Job: carry a tilting lamp at the front edge of an underwater vehicle's right side plate (right as seen from in front of the vehicle).

Datum: centre of a 4.5 mm hole in the plate, on its inner face.

- The plate is 12.7 mm thick. Its front edge passes 13.6 mm ahead of the hole and leans 7° forward going up.
- The lamp tilts about a crosswise axis 51.6 mm behind and 24.6 mm above the datum. The plate is cut away there.
- The lamp's holder has a flat pad, 22 mm across, 3.2 mm inboard of the plate's inner face. From it stand a 9 mm stub on the axis and a 3 mm peg at 8.5 mm radius, both 2.8 mm long. The peg stands on the side away from the lens. An M4 screw in the stub's end, with a 12 mm washer, clamps the bracket against the pad and so holds the tilt.
- Just inboard of the pad's face the holder sweeps a 20 mm radius.
- Tilt: 20° to 60° below level, with firm ends. Side load: 5 N at the lens, 46 mm from the axis.
- The bracket may be bumped from the front.
- Wet service; 50 a year.

One screw hole can't stop a bracket from turning, but the plate's edge can. So the bracket is a clip that straddles the plate, with cheeks 5 mm thick inside and 4 mm outside. Its web lies on the leaning edge. One M4 screw through the hole holds it, and a bump from the front goes straight into the plate.

The clip's slot is 13 mm wide, 0.3 mm more than the plate's thickness. Sintering alone can leave it 0.3 mm narrower, and a clip with a 12.7 mm slot would then have to be forced on. The play lies at the outer cheek, which the screw draws onto the plate. If a plate over 12.7 mm still binds in a narrow slot, the slot is filed to suit it.

The leaning slot and offset arm would make a costly mould for 50 a year; sintered PA12 gives both in one piece.

From the inner cheek an arm, 5 mm thick, runs back and up to the tilt axis. Within 21 mm of the axis it is cut to 3.2 mm, which clears the holder's sweep. Even across the pivot hole, 5 N at the lens bend it with no more than about 230/28 = 8 MPa.

The stub turns in a 9.4 mm hole in a 26 mm round end. This end is 0.4 mm thicker than the stub is long, so the washer grips it. A curved slot, 3.6 mm wide, guides the peg; it is shortened by 2° at each end for the peg's play, so the lamp stops at 20° and 60°.

The model, in CadQuery:

```python
"""Right lamp bracket.

The origin is the middle of the lamp's front face, with the lamp 28 degrees below level; x points outboard, y to the rear and z up.
The brief's datum lies at (21, -11, -3).
"""

from math import cos, radians, sin
import cadquery as cq

CLEAR = {2: 2.4, 2.5: 2.9, 3: 3.4, 4: 4.5, 5: 5.5, 6: 6.6, 8: 9}


def polar(r, angle):
    return cq.Vector(r * cos(radians(angle)), r * sin(radians(angle)))


SKID_Z = 12  # height of the side plate's lower edge, from which CLIP_H counts
SHEET_T = 12.7
INNER_X = 187
CLIP_Y, CLIP_H = -319, 230
LAMP_X = 166
LAMP_Y = -308
LAMP_Z = SKID_Z + 233
LAMP_DIP = 28
CLIP_OUT = 4
CLIP_IN = 5
SLOT_W = SHEET_T + 0.3  # sintering can leave the slot that much narrower; file it if a thick plate still binds
LAMP_DIPS, LAMP_PIVOT_Z, LAMP_PAD_D, LAMP_ARM_T, TRUNNION_D, LAMP_PEG = (20, 60), -46, 22, 3.2, 9, (8.5, 3)  # the lamp's range of tilt, its clamped pivot and its stop peg
LAMP_PAD_X = INNER_X - LAMP_X - LAMP_ARM_T


def peg_groove(pivot, peg, dips):
    """The slot for the holder's stop peg; its ends are the least and the greatest dip."""
    r, w = peg[0], (peg[1] + 0.6) / 2
    a0, mid, a1 = dips[0] + 2, sum(dips) / 2, dips[1] - 2
    return (
        cq.Workplane("YZ", origin=pivot)
        .moveTo(*polar(r + w, a0).toTuple()[:2])
        .threePointArc(polar(r + w, mid).toTuple()[:2], polar(r + w, a1).toTuple()[:2])
        .threePointArc((polar(r, a1) + polar(w, a1 + 90)).toTuple()[:2], polar(r - w, a1).toTuple()[:2])
        .threePointArc(polar(r - w, mid).toTuple()[:2], polar(r - w, a0).toTuple()[:2])
        .threePointArc((polar(r, a0) + polar(w, a0 - 90)).toTuple()[:2], polar(r + w, a0).toTuple()[:2])
        .close()
        .extrude(LAMP_ARM_T)
    )


wall, y, z = INNER_X - LAMP_X, CLIP_Y - LAMP_Y, SKID_Z + CLIP_H - LAMP_Z
pivot_y, pivot_z = polar(-LAMP_PIVOT_Z, LAMP_DIP).toTuple()[:2]
pivot = (LAMP_PAD_X, pivot_y, pivot_z)

clip = (
    cq.Workplane("XY", origin=(wall - CLIP_IN, y - 26, z - 10))
    .box(CLIP_IN + SLOT_W + CLIP_OUT, 34, 19, centered=False)
    .edges("|Z").fillet(3)
    .faces("|Z").edges().fillet(1.5)
)

arm = (
    cq.Workplane("YZ", origin=(wall - CLIP_IN, 0, 0))
    .polyline([
        (y - 6, z - 7),
        (y + 16, z - 7),
        (pivot_y + 5, pivot_z - 11.5),
        (pivot_y - 6.5, pivot_z + 11),
        (y + 6, z + 7),
        (y - 6, z + 7),
    ])
    .close()
    .extrude(CLIP_IN)
    .edges(
        cq.selectors.NearestToPointSelector((wall - CLIP_IN / 2, y + 16, z - 7))
        + cq.selectors.NearestToPointSelector((wall - CLIP_IN / 2, y + 6, z + 7))
    )
    .fillet(8)
)

pad = cq.Workplane("YZ", origin=pivot).circle((LAMP_PAD_D + 4) / 2).extrude(LAMP_ARM_T)
swing = cq.Workplane("YZ", origin=pivot).circle(42 / 2).extrude(-CLIP_IN)  # room for the holder's swing
slot = (
    cq.Workplane("YZ", origin=(wall, 0, 0))
    .polyline([(y - 12.4, z - 11), (y + 9, z - 11), (y + 9, z + 10), (y - 15, z + 10)])
    .close()
    .extrude(SLOT_W)
)
screw_hole = cq.Workplane("YZ", origin=(wall - CLIP_IN, y, z)).circle(CLEAR[4] / 2).extrude(25)
trunnion_hole = cq.Workplane("YZ", origin=pivot).circle((TRUNNION_D + 0.4) / 2).extrude(LAMP_ARM_T)

result = (
    clip.union(arm)
    .union(pad)
    .cut(swing)
    .cut(slot)
    .cut(peg_groove(pivot, LAMP_PEG, LAMP_DIPS))
    .cut(screw_hole)
    .cut(trunnion_hole)
)
```
